- Rear cover of a humanoid's torso. z is height above the torso's base, y is distance behind the waist axis.
- It meets the chest cover at y = 16, flush: half width 89 at z 2, 126 at z 169. Above lies a shoulder cover.
- Two side plates, 6 thick, at x = ±73, have their rear edges at y = 62.
- Battery: 136 wide, z 28 to 154, drawn out to the rear by hand. Thumb latches at x = ±67, z 106, end at y = 74. Their hooks reach x = ±72, and guide ribs over and under them x = ±69.7, all between z 92 and 120.
- Two 40 mm fans blow out at x = ±42, z 200. Fresh air must enter low down.
- A stop button, head Ø30, stands on a panel with its face at y = 66, z 218. Its top is at y = 94. It is turned by finger to release.
- The robot, 40 kg, is laid on its back; the head's back is at y = 100. The button must stay free.
- 100 a year.

One shell has to be door frame, grille and button guard. Sintered PA12 gives all that without a mould, at 100 a year. The wall is 2.6 thick, and the outside is painted white.

A rim round the button stands at y = 99, 5 over its head and within 1 of the back of the robot's head. Its opening is 60 wide and 44 high, with round ends. A finger is 12 or more thick, and a round opening of Ø44 would leave only 7 mm round the button, so that no finger could grip the head to turn it free. This one leaves 15 to the left and right, and still 12 when the fingers have turned by 40°. Lying down must not bend the shell, so a collar under the rim bears on the panel. Even the whole 392 N puts only 1 MPa on that collar's 3.5 wall. The fans leave no room for a wider collar, so the rim's ends overhang it by 13. With half the load on each end, floor and rim together bend there with 3 MPa, and PA12 bears over 40.

The battery's opening leaves 0.6 all round. Beside it two recesses, 30 high, make room for the thumbs. Notches in their floors, out to x = ±72.5, let the battery's ribs and hooks through. Six slots, 3 high, lie behind each fan. The lower three are 30 long; the upper three begin at x = ±34, beside the button's rim, and are 23 long. Together the outlets have 954 mm², still more than the 918 of the nine slots of 34 × 3 that let air in low in the back.

Four M3 screws hold the cover to the side plates' edges, in bosses reached from behind.

The model, in CadQuery:

```python
"""Back."""

import math
import cadquery as cq

SHOULDER_Y = 16
BELLY = [(-32, 65, -60, 60, 2.4), (-22, 75, -64, 63, 3), (-10, 82, -66, 64, 3.4)]
RIBS = [BELLY[-1], (2, 89, -67, 66, 3.5), (45, 101, -69, 74, 3.6), (107, 114, -72, 85, 3.5), (169, 126, -76, 93, 3.3)]
CHEST = [RIBS[-1], (200, 130, -74, 94, 3), (235, 129, -69, 92, 2.9), (266, 127, -61, 86, 2.8), (284, 122, -50, 78, 2.7), (296, 112, -40, 70, 2.5), (304, 86, -34, 66, 2.3), (312, 57, -32, 64, 2.1), (322, 47, -31, 63, 2)]
TORSO_WALL = 2.6
SIDE_X = 70
SIDE = 6
FRAME_BACK = 62
REAR_PANEL = 4
SHELVES, SHELF = (22, 154), 6
BATTERY = (136, 104, 125.6)
LATCH_Z = 106
LATCH_WIDE = 20
LATCH_CATCH = 2
THUMB_ROOM = 16
BACK_MOUNTS = (62, 150)
FAN_AT = [(-42, 200), (42, 200)]
STOP_AT = (0, 218)
STOP_WELL = (17, 22, 83)
STOP_REACH = 8  # the round ends of the button's opening are centred this far to each side, so that a finger fits beside its head
STOP_GUARD = (3.5, 99)  # a rim round the stop button, 5 over the button's head, on which the robot lies: wall and top. A collar under it bears on the rear panel
FOOT_Z = -19
FAR = 200


def section(z, half, front, back, n, count=32):
    """A closed superellipse at height z, of fullness n; its seam lies at the middle of the back."""
    bend = lambda v: math.copysign(abs(round(v, 12)) ** (2 / n), v)
    turns = [k * math.pi / 360 for k in range(721)]
    fine = [(half * bend(math.sin(t)), (front + back) / 2 + (back - front) / 2 * bend(math.cos(t))) for t in turns]
    run = [0]
    for a, b in zip(fine, fine[1:]):
        run.append(run[-1] + math.dist(a, b))
    points, i = [], 0
    for k in range(count):
        s = run[-1] * k / count
        while run[i + 1] <= s:
            i += 1
        t = (s - run[i]) / (run[i + 1] - run[i])
        points.append(cq.Vector(*(a + (b - a) * t for a, b in zip(fine[i], fine[i + 1])), z))
    return cq.Wire.assembleEdges([cq.Edge.makeSpline(points, periodic=True, parameters=list(range(count + 1)))])


def even(rows):
    """Rows at even steps, on curves that pass through the given ones and never overshoot them."""
    steps = [math.hypot(b[0] - a[0], max(abs(v - u) for u, v in zip(a[1:4], b[1:4]))) for a, b in zip(rows, rows[1:])]
    rates = [[(v - u) / h for u, v in zip(a, b)] for a, b, h in zip(rows, rows[1:], steps)]
    slopes = [rates[0], *([2 * p * q / (p + q) if p * q > 0 else 0 for p, q in zip(a, b)] for a, b in zip(rates, rates[1:])), rates[-1]]
    out, count = [], min(2 * len(rows), 20)
    for i in range(count):
        s, k = i * sum(steps) / (count - 1), 0
        while k < len(steps) - 1 and s > steps[k]:
            s, k = s - steps[k], k + 1
        t, h = s / steps[k], steps[k]
        out.append([(1 + 2 * t) * (1 - t) ** 2 * a + t * (1 - t) ** 2 * h * p + t * t * (3 - 2 * t) * b + t * t * (t - 1) * h * q for a, b, p, q in zip(rows[k], rows[k + 1], slopes[k], slopes[k + 1])])
    return out


def hull(rows):
    """The smooth solid through rows."""
    return cq.Workplane(obj=cq.Solid.makeLoft([section(*row) for row in even(rows)]))


def torso_body(inset):
    belly = [(z, half - inset * k, front + inset, back - inset, n) for (z, half, front, back, n), k in zip(BELLY, (1.3, 1.2, 1))]
    ribs = [(z, half - inset, front + inset, back - inset, n) for z, half, front, back, n in RIBS]
    chest = [(z - inset * min(max((z - 266) / 30, 0), 1) * (z < 320), half - inset, front + inset, back - inset, n) for z, half, front, back, n in CHEST]
    return hull(belly).union(hull(ribs)).union(hull(chest))


def from_behind(y=FAR):
    """A workplane in x and z at depth y, from which extrusions run forward."""
    return cq.Workplane("XZ", origin=(0, y, 0))


def by_latches(out, grow, y):
    """The recess across both latches, open to the back, with its floor at y."""
    return (
        from_behind()
        .center(0, LATCH_Z)
        .rect(2 * (SIDE_X + out + grow), LATCH_WIDE + 10 + 2 * grow)
        .extrude(FAR - y)
        .edges("|Y")
        .fillet(1 + grow)
    )


def stop_slot(r, y0, y1):
    """A round-ended block round the stop button, from y0 to y1."""
    return from_behind(y1).center(*STOP_AT).slot2D(2 * (STOP_REACH + r), 2 * r).extrude(y1 - y0)


z0, (floor, rim, y) = SHELVES[0] + SHELF, STOP_WELL
(wall, top), panel = STOP_GUARD, FRAME_BACK + REAR_PANEL
mounts = [(side * (SIDE_X + SIDE / 2), z) for side in (1, -1) for z in BACK_MOUNTS]

# the skin less its room, with the screw bosses and the walls of the latch recess left standing
room = (
    torso_body(TORSO_WALL)
    .cut(by_latches(THUMB_ROOM, TORSO_WALL, FRAME_BACK))
    .cut(from_behind().pushPoints(mounts).circle(4.5).extrude(FAR - FRAME_BACK))
)
shell = (
    torso_body(0)
    .cut(room)
    .cut(from_behind().pushPoints(mounts).circle(1.7).extrude(FAR - FRAME_BACK))
    .cut(from_behind().pushPoints(mounts).circle(3.1).extrude(FAR - FRAME_BACK - 3))
)

# the rear half, level at the foot
rear = from_behind(400).rect(800, 1200).extrude(400 - SHOULDER_Y)
foot = from_behind().center(0, FOOT_Z - 20).rect(4 * FAR, 40).extrude(FAR)
part = shell.intersect(rear).cut(foot)

# the back runs up between the shoulders
right = [(FAR, -60), (FAR, 202), (118, 202), (84, 244)]
BACK_SEAM = right + [(-x, z) for x, z in right[::-1]]
seam = (
    from_behind()
    .polyline(BACK_SEAM)
    .close()
    .extrude(FAR)
    .edges("|Y")
    .filter(lambda e: abs(e.Center().x) < 150)
    .fillet(20)
)
part = part.intersect(seam)

# the button's dish stands on a round collar
well = stop_slot(rim, y, FAR).faces("<Y").edges().fillet(3)
dish = stop_slot(rim + wall, y - wall, top).cut(well).faces(">Y").edges().fillet(1.5)
collar = from_behind(y - wall).center(*STOP_AT).circle(floor + wall).extrude(y - wall - panel)
part = (
    part.cut(stop_slot(rim + wall / 2, panel, FAR))
    .union(dish.union(collar))
    .cut(from_behind().center(*STOP_AT).circle(floor).extrude(FAR - panel))
)

# the battery's door with room for the thumbs
door = (
    from_behind()
    .center(0, z0 + BATTERY[2] / 2)
    .rect(BATTERY[0] + 1.2, BATTERY[2] + 1.2)
    .extrude(FAR - 40)
    .edges("|Y")
    .fillet(4)
)
part = (
    part.cut(door)
    .cut(by_latches(THUMB_ROOM, 0, FRAME_BACK + TORSO_WALL))
    .cut(by_latches(LATCH_CATCH + 0.5, 0, FRAME_BACK - TORSO_WALL))
)

# outlets behind the fans (the upper three begin beside the button's rim) and inlets low in the back
lower = [(x, z + k) for x, z in FAN_AT for k in (-15, -9, -3)]
upper = [(x + math.copysign(3.5, x), z + k) for x, z in FAN_AT for k in (3, 9, 15)]
inlets = [(x, z + 1.5) for x in (-40, 0, 40) for z in (4, 10, 16)]
part = (
    part.cut(from_behind().pushPoints(lower).rect(30, 3).extrude(FAR - 70))
    .cut(from_behind().pushPoints(upper).rect(23, 3).extrude(FAR - 70))
    .cut(from_behind().pushPoints(inlets).rect(34, 3).extrude(FAR - 50))
)

result = part
```
